- Closes the dust channel in the round base of a hanging router head, so that suction reaches the bit. The user should see the cut.
- Datum: the bit's axis, with y up the sheet.
- The base is 16 mm thick MDF. It has a 76 mm round opening on the axis and a channel 50 mm wide running down from it, its round end centred at y = -160. The channel's floor lies 12 mm below the base's upper face. The base will be routed to seat the cover flush.
- The router's collet nut, 19.6 mm across corners, comes down through the cover.
- A hose elbow stands on the cover at y = -168, with a 31.6 mm spigot, 4 mm long.
- Room: 150 mm between two rails; a hose bracket begins at y = -193.
- Wood dust and light sideways pull from the hose. 1,000 a year.

Clear acrylic shows the cut, and a laser makes the whole outline in one pass. I choose 3 mm: it leaves 9 mm of the channel's depth for air.

The outline follows the opening with a lip to rest on. It is 92.4 mm across round the bit, 8.2 mm more than the opening on each side, and 61.4 mm wide along the channel, 5.7 mm more on each side. The seat is routed 0.3 mm larger all round, so the cover drops in.

Two rounded ears at y = -100 reach 43.7 mm to either side. They carry the 3.4 mm screw holes at 36 mm, over solid MDF instead of over the channel.

The bit's hole is 25 mm, which leaves 2.7 mm round the collet nut and little open area for air to bypass the cut. The port is 32 mm, a close fit on the spigot, so its edge takes the hose's pull.

The part in OpenSCAD (millimetres):

```openscad
// Dust cover.

$fn = 192;

SIDES = [-1, 1];
CLEAR_3 = 3.4;
CHANNEL_L = 160;
CHANNEL_R = 8;
COVER_D = 93;
COVER_B = 62;
COVER_T = 3;
COVER_PLAY = 0.3;
// two ears take the cover's screws
EAR_Y = -100;
EAR_SPAN = 88;
EAR_B = 16;
EAR_SCREW = 36;
COLLET_HOLE_D = 25;
PORT_D = 32;
PORT_Y = -168;
eps = 0.1;

// Rounds the inner corners only.
module fillet_inner(r) {
    offset(r = -r) offset(delta = r) children();
}

module keyhole(diameter, width, blend) {
    fillet_inner(blend) {
        circle(d = diameter);
        hull()
            for (y = [0, -CHANNEL_L])
                translate([0, y]) circle(d = width);
    }
}

// The seat in the disc, or with play the cover that lies in it.
module cover_outline(play = 0) {
    ear_b = EAR_B - 2 * play;
    ear_x = (EAR_SPAN - 2 * play - ear_b) / 2;
    fillet_inner(3 + play) {
        keyhole(COVER_D - 2 * play, COVER_B - 2 * play, CHANNEL_R + play);
        hull()
            for (s = SIDES)
                translate([s * ear_x, EAR_Y]) circle(d = ear_b);
    }
}

module hole(d) {
    translate([0, 0, -eps]) cylinder(d = d, h = COVER_T + 2 * eps);
}

COVER_SCREWS = [for (s = SIDES) [s * EAR_SCREW, EAR_Y]];

difference() {
    linear_extrude(height = COVER_T) cover_outline(COVER_PLAY);
    hole(COLLET_HOLE_D);
    translate([0, PORT_Y]) hole(PORT_D);
    for (p = COVER_SCREWS)
        translate(p) hole(CLEAR_3);
}
```
